Ten of these uprights hold the two rail-carrying side beams of a plasma cutting table above its floor beams, five to a side at 830 mm centres. Each stands between two steel tubes, both 100 mm wide across the table and 422 mm apart. Their long edges are rounded, to a radius of 6 mm above and 5 mm below, so the faces are flat over only 88 and 90 mm. At worst it takes 2.2 kN down, and 300 N along the table at its top when the moving gantry runs into its end stops. The top must not sway visibly, because the cutting path is measured from the rails. It stands in sparks and dust, and 400 are needed a year.

Strength is no issue here, so I choose the section for stiffness and for a good weld. A 100 x 60 x 2.5 mild steel tube has about 760 mm² of section, and 2.2 kN gives 3 N/mm². Held at both ends, it sways about 0.02 mm under 300 N along the table.

The 100 mm side lies across the table. Its walls then stand almost in line with the side walls of the tubes above and below, and the load does not have to bend their flat faces. The leg's narrow walls come over the rounded edges, with a gap of about 1 mm at their inner face that widens outward, so the seams on those two sides are groove welds that fill it, not fillets.

The piece is sawn square to 422 mm. Welding closes both ends, so a 4 mm hole halfway up one narrow side lets the hot air out while the last seam is made.

The part in CadQuery (millimetres):

```python
"""Leg."""

import cadquery as cq

MEMBER_W = 100
MEMBER_TOP = 677
STRINGER_TOP = 155
LEG_W, LEG_H, LEG_WALL = 100, 60, 2.5
LEG_LENGTH = MEMBER_TOP - MEMBER_W - STRINGER_TOP
VENT = 4

bore = (
    cq.Workplane("XY")
    .box(LEG_W - 2 * LEG_WALL, LEG_H - 2 * LEG_WALL, LEG_LENGTH)
    .edges("|Z")
    .fillet(LEG_WALL)
)

vent = (
    cq.Workplane("YZ", origin=(-LEG_W / 2, 0, 0))
    .circle(VENT / 2)
    .extrude(LEG_WALL + 0.5)
)

result = (
    cq.Workplane("XY")
    .box(LEG_W, LEG_H, LEG_LENGTH)
    .edges("|Z")
    .fillet(2 * LEG_WALL)
    .cut(bore)
    .cut(vent)
)
```
